Needed 200 times a year: a part that ends a robot elbow's travel in both directions, fixed to the 12 mm aluminium wall of the lower arm just below the elbow axis. The elbow's two flat flanks, 91 mm from that axis and starting 7 mm off the wall, arrive with normals 13.1° and 37.3° forward of straight down; they must meet bought crush pads (16 mm thick, 30 mm long, 20 mm high, yielding at 55 MPa) centred on the flanks at 67 mm forward and 78 mm down, and at 17 mm forward and 101 mm down. The drive can press with 710 N m, which is 14.8 kN at the pads' 48 mm lever, and a crash crushes one at 33 kN.

Both flanks arrive from above at angles only 24° apart, so one block with a shallow ridge serves both directions. Its two seats lie 91 + 16 = 107 mm from the elbow axis and are about 40 mm long, enough for the 30 mm pads. At 27 mm high it brings the pads to 7 to 27 mm off the wall, opposite the flanks.

The arm lifts this part, and the pads limit the force, so 6061-T6 will do. It is milled from flat bar with 1.5 mm corners.

Screws in a 12 mm aluminium wall should not take 33 kN sideways. Two 12 mm dowels do. One pad pushes about 18 mm beside their middle and they stand 23 mm apart, so without friction the worse one carries about 17 kN at the drive's peak, or 150 MPa. In a crash it is 37 kN, or 330 MPa. The dowels now listed for the arm are unhardened (ISO 2338) and can yield in shear from about 230 MPa, so they must be changed for hardened ones, ISO 8734 12 x 30, before the arm is built. The 12 mm wall then bears about 260 MPa behind the worse dowel, which leaves little reserve and must be tested. Two M8 screws, sunk 9 mm, only hold the block down. The dowel holes go right through and slip over dowels pressed into the arm, so a block spent in a crash comes off easily.

CAD program (CadQuery, mm):

```python
"""Elbow stop. The origin is where the elbow axis meets the plane of the arm's wall; x points backward, y up the arm and z off the wall."""

import math
import cadquery as cq

DOWEL_FIT = 0.02  # a dowel's hole is reamed so much under where it is pressed, and so much over where it slips
CLEAR = {3: 3.4, 4: 4.5, 5: 5.5, 6: 6.6, 8: 9, 10: 11, 12: 13.5}


def polar(r, angle, centre=(0, 0)):
    return centre[0] + r * math.cos(math.radians(angle)), centre[1] + r * math.sin(math.radians(angle))


def on_flank(normal, reach, lever):
    """A point of the flank that lies reach from an axis, lever along it."""
    return polar(lever, normal + 90, polar(reach, normal))


def tangent_angle(a, b):
    """The direction of the outward normal of the line that touches circles a and b (u, v, r), going anticlockwise."""
    return math.degrees(math.atan2(b[1] - a[1], b[0] - a[0]) - math.acos((a[2] - b[2]) / math.dist(a[:2], b[:2])))


RANGE_3 = (-80, 145)
OVERTRAVEL = 1.5
ELBOW_BUFFER = (16, 30, 20)
RING_R = 91
WEB = [(0, 0, RING_R), (0, 240, 12), (-60, 238.5, 12)]
ELBOW_STOP_HEIGHT = 27
ELBOW_STOP_FOOT = [(-48, -166), (-78, -166)]
ELBOW_LEVER = 48
ELBOW_FLANKS = [(tangent_angle(WEB[2], WEB[0]) - RANGE_3[0] + OVERTRAVEL, -1), (tangent_angle(WEB[0], WEB[1]) - RANGE_3[1] - OVERTRAVEL, 1)]  # normal, way along it
ELBOW_STOP_HOLES = {
    "fixing": [(-66, -110), (-34, -127)],
    "dowel": [(-66, -131), (-61, -153)],
}


def elbow_stop_outline():
    reach = RING_R + ELBOW_BUFFER[0]
    ends = [on_flank(normal, reach, way * (ELBOW_LEVER + ELBOW_BUFFER[1] / 2 + 2)) for normal, way in ELBOW_FLANKS]
    ridge = on_flank(ELBOW_FLANKS[1][0], reach, reach * math.tan(math.radians(ELBOW_FLANKS[0][0] - ELBOW_FLANKS[1][0]) / 2))
    return [ends[0], ridge, ends[1], *ELBOW_STOP_FOOT]


result = (
    cq.Workplane("XY")
    .polyline(elbow_stop_outline())
    .close()
    .extrude(ELBOW_STOP_HEIGHT)
    .edges("|Z")
    .fillet(1.5)
    .faces(">Z")
    .workplane(origin=(0, 0, ELBOW_STOP_HEIGHT))
    .pushPoints(ELBOW_STOP_HOLES["fixing"])
    .cboreHole(CLEAR[8], 14, 9)
    .faces(">Z")
    .workplane(origin=(0, 0, ELBOW_STOP_HEIGHT))
    .pushPoints(ELBOW_STOP_HOLES["dowel"])
    .hole(12 + DOWEL_FIT)
)
```
